A wire spool with its hub and carrying plate, about 20 kg, has to ride behind and beside a robot's turret as it turns, with up to 0.9 g sideways, in a welding shop. From the middle one of three M8 threads, 35 mm apart across a level ledge, the carrying plate stands upright 185 mm to the left and takes four M8 bolts 7 and 115 mm to the rear, at heights of 83 and 352 mm, while the spool's axis crosses it 120 mm to the rear and 214 mm up, with a 16 mm screw head standing out behind it, and the load's centre is 261 mm to the left. The turret's cover begins 46 mm in front of the screws, and 1,000 brackets are required a year.

Ledge, cover and carrying plate call for three faces square to one another: a foot, an upright across the turret's back and a side plate. One blank of S355 with two 90° bends gives all three without a weld.

The worst section is the upright just above the foot, 100 mm wide. A sideways 176 N at 214 mm height adds 38 N m to the 30 N m from the load's overhang. With 7.94 mm plate that is 68,000/(100 × 7.94²/6) = 65 MPa in bending. The same 176 N, acting 261 mm to the left, also twists the section and adds about 22 MPa of shear. Both are low enough for a part that is shaken all day.

The upright widens toward the side plate, and a notch separates the two bends at the lower corner. Three holes of 30 to 46 mm lighten it and keep clear of the bend. A 21 mm hole at the spool's axis lets the screw head through. The foot is 54 mm deep, and paint protects the steel.

CAD program (CadQuery, mm):

```python
"""Spool bracket, with its upright in the XY plane: x runs to the turret's left, y up and z forward.

The mouth of the ledge's middle M8 thread lies at (5, 300, -30). In the turret's own frame, with x forward, y to the left and z up, it lies at (-210, 5, 300).
"""

import cadquery as cq


def grid(xs, ys):
    return [(x, y) for x in xs for y in ys]


BEND_RADIUS = 2

DECK = 300
LEDGE_SPOTS = grid((-210,), (-30, 5, 40))
GUSSET_T = 7.94
SPOOL_X = -330
SPOOL_Z = 514
GUSSET_X = -172
BRACKET_Y = 190
SPOOL_ARM_SPOTS = grid((-325, -217), (383, 652))

INNER_R = BEND_RADIUS * GUSSET_T
OUTER_R = INNER_R + GUSSET_T


def forward(x):
    """Where the turret's x lies along the bracket's z."""
    return x - GUSSET_X + GUSSET_T


# The upright, up to the first edge of each bend: x, y and corner radius
OUTLINE = [(-45, DECK + OUTER_R, 0), (55, DECK + OUTER_R, 0), (55, 330, 5), (135, 330, 8), (135, DECK, 5),
           (BRACKET_Y - OUTER_R, DECK, 0), (BRACKET_Y - OUTER_R, 675, 0),
           (BRACKET_Y - 26, 675, 0), (BRACKET_Y - 32, 628, 0), (-45, 335, 10)]

upright = (
    cq.Workplane("XY")
    .polyline([corner[:2] for corner in OUTLINE]).close()
    .pushPoints([(135, 517), (130, 440)]).circle(46 / 2)
    .pushPoints([(128, 375)]).circle(30 / 2)
    .extrude(GUSSET_T)
)
for x, y, r in OUTLINE:
    if r:
        upright = upright.edges(cq.selectors.NearestToPointSelector((x, y, GUSSET_T / 2))).fillet(r)

# The ledge, folded back under the upright
ledge_bend = (
    cq.Workplane("XZ", origin=(0, DECK + OUTER_R, 0))
    .moveTo(-45, 0).rect(100, GUSSET_T, centered=False)
    .revolve(90, (0, -INNER_R), (1, -INNER_R))
)
ledge = (
    cq.Workplane("XZ", origin=(0, DECK, 0))
    .moveTo(-45, GUSSET_T - 54).rect(100, 54 - OUTER_R, centered=False)
    .pushPoints([(y, forward(x)) for x, y in LEDGE_SPOTS]).circle(9 / 2)
    .extrude(-GUSSET_T)
    .edges("|Y and <Z").fillet(6)
)

# The side plate, which carries the spool's arm
side_bend = (
    cq.Workplane("YZ", origin=(BRACKET_Y - OUTER_R, 0, 0))
    .moveTo(DECK, 0).rect(675 - DECK, GUSSET_T, centered=False)
    .revolve(90, (0, -INNER_R), (1, -INNER_R))
)
side = (
    cq.Workplane("YZ", origin=(BRACKET_Y - GUSSET_T, 0, 0))
    .moveTo(DECK, forward(-350)).rect(675 - DECK, -INNER_R - forward(-350), centered=False)
    .pushPoints([(SPOOL_Z, forward(SPOOL_X))]).circle(21 / 2)
    .pushPoints([(z, forward(x)) for x, z in SPOOL_ARM_SPOTS]).circle(9 / 2)
    .extrude(GUSSET_T)
    .edges("|X and <Z").fillet(5)
)

result = upright.union(ledge_bend).union(ledge).union(side_bend).union(side)
```
